A sprung arm presses a roller against the slack side of a weapon's drive belt. From its pivot, a 10 mm shoulder 10 mm long with a 1 mm shim on each face, the roller's M10 screw stands at (125, 66) mm, and a spring pulls with up to 390 N in the +X direction on an M6 post at (10, -70) mm. The arm swings from 4 degrees clockwise to 9 degrees anticlockwise, limited by a fixed 8 mm pin 42 mm from the pivot at -15 degrees. It moves in a space 9.8 mm high and must miss a screw with a 16 mm washer at (61, 34) mm and a block that fills X 116 to 135, Y 0 to 20 mm. One is needed a year, for a dusty machine that takes shocks.

A straight link from pivot to roller would run through the screw at (61, 34). The arm therefore goes out to an elbow at (82, 6) and then turns up to the roller, between screw and block, with room for the whole swing.

The spring's moment is 390 N x 70 mm = 27 N m. At the pivot hole an 18 mm wide arm of 7.94 mm plate has 355 mm³, so it sees about 77 MPa, which mild steel bears well. With its two shims that plate leaves 0.06 mm of play on the 10 mm shoulder. Rolled plate can be some tenths of a millimetre over or under 7.94, though, and if it is over, the screw clamps the arm. So it is measured at the pivot: thicker plate is faced down to 7.94 mm under the shim, and thinner plate gets a thin extra shim.

The stop is a curved slot in the arm itself, 8.5 mm wide for the 8 mm pin, in two lobes 24 mm wide, one from the pivot to each end of the slot. With the lower lobe alone, the slot would break out at its upper end, near (45, -6) mm, through the corner between lobe and arm and leave a gap 1.3 mm wide, so its outer wall would be held at one end only. The two lobes leave at least 6.6 mm of metal round the slot. No separate stops are needed. The spring's crank is 15 mm wide.

Flat plate can be laser-cut in one piece. The pivot is then reamed to 10.03 mm, and the holes for roller and spring post are tapped.

CAD program (CadQuery, mm):

```python
"""Idler arm. Passes between a screw and a block. The stop pin in its slot limits the swing."""

import math
import cadquery as cq

THICK_T = 7.94
IDLER_PIVOT = (78, -152)
IDLER_ELBOW = (160, -146)
IDLER_AT = (203, -86)
IDLER_CRANK = (88, -222)
IDLER_SWING = (-4, 9)
STOP_R = 42
STOP_ANGLE = -15
STOP_PIN = (8, 20)
STOP_PLAY = 0.5
IDLER_BEARING = (10, 30, 9)
IDLER_ARM_W = 18
IDLER_CRANK_W = 15
IDLER_BOSS = 24
ARM_POST = (8, 6, 6, 11, 13, 5.5)
IDLER_EYE_D = 10.03


def from_pivot(spot):
    return (spot[0] - IDLER_PIVOT[0], spot[1] - IDLER_PIVOT[1])


def polar(radius, angle):
    return (radius * math.cos(math.radians(angle)), radius * math.sin(math.radians(angle)))


def link_between(start, end, width):
    dx, dy = end[0] - start[0], end[1] - start[1]
    middle = ((start[0] + end[0]) / 2, (start[1] + end[1]) / 2, 0)
    plane = cq.Plane(origin=middle, xDir=(dx, dy, 0), normal=(0, 0, 1))
    return cq.Workplane(plane).slot2D(math.hypot(dx, dy) + width, width).extrude(THICK_T)


elbow, roller, crank = (from_pivot(spot) for spot in (IDLER_ELBOW, IDLER_AT, IDLER_CRANK))
play = math.degrees(STOP_PLAY / 2 / STOP_R)
slot_start = STOP_ANGLE - IDLER_SWING[1] + play
slot_end = STOP_ANGLE - IDLER_SWING[0] - play
slot_middle = (slot_start + slot_end) / 2
slot_inner = STOP_R - (STOP_PIN[0] + STOP_PLAY) / 2
slot_outer = STOP_R + (STOP_PIN[0] + STOP_PLAY) / 2

slot = (
    cq.Workplane("XY")
    .moveTo(*polar(slot_inner, slot_start))
    .threePointArc(polar(slot_inner, slot_middle), polar(slot_inner, slot_end))
    .tangentArcPoint(polar(slot_outer, slot_end), relative=False)
    .threePointArc(polar(slot_outer, slot_middle), polar(slot_outer, slot_start))
    .tangentArcPoint(polar(slot_inner, slot_start), relative=False)
    .close()
    .extrude(THICK_T)
)

arm = (
    link_between((0, 0), elbow, IDLER_ARM_W)
    .union(link_between(elbow, roller, IDLER_ARM_W))
    .union(link_between((0, 0), crank, IDLER_CRANK_W))
)
for angle in (slot_start, slot_end):  # a lobe to each end of the slot, so that it doesn't break out beside the arm
    arm = arm.union(link_between((0, 0), polar(STOP_R, angle), IDLER_BOSS))
arm = arm.union(cq.Workplane("XY").moveTo(*roller).circle(IDLER_BOSS / 2).extrude(THICK_T))

result = (
    arm.cut(slot)
    .faces(">Z")
    .workplane(origin=(0, 0, 0))
    .hole(IDLER_EYE_D)
    .pushPoints([roller])
    .hole(IDLER_BEARING[0])
    .pushPoints([crank])
    .hole(ARM_POST[2])
)
```
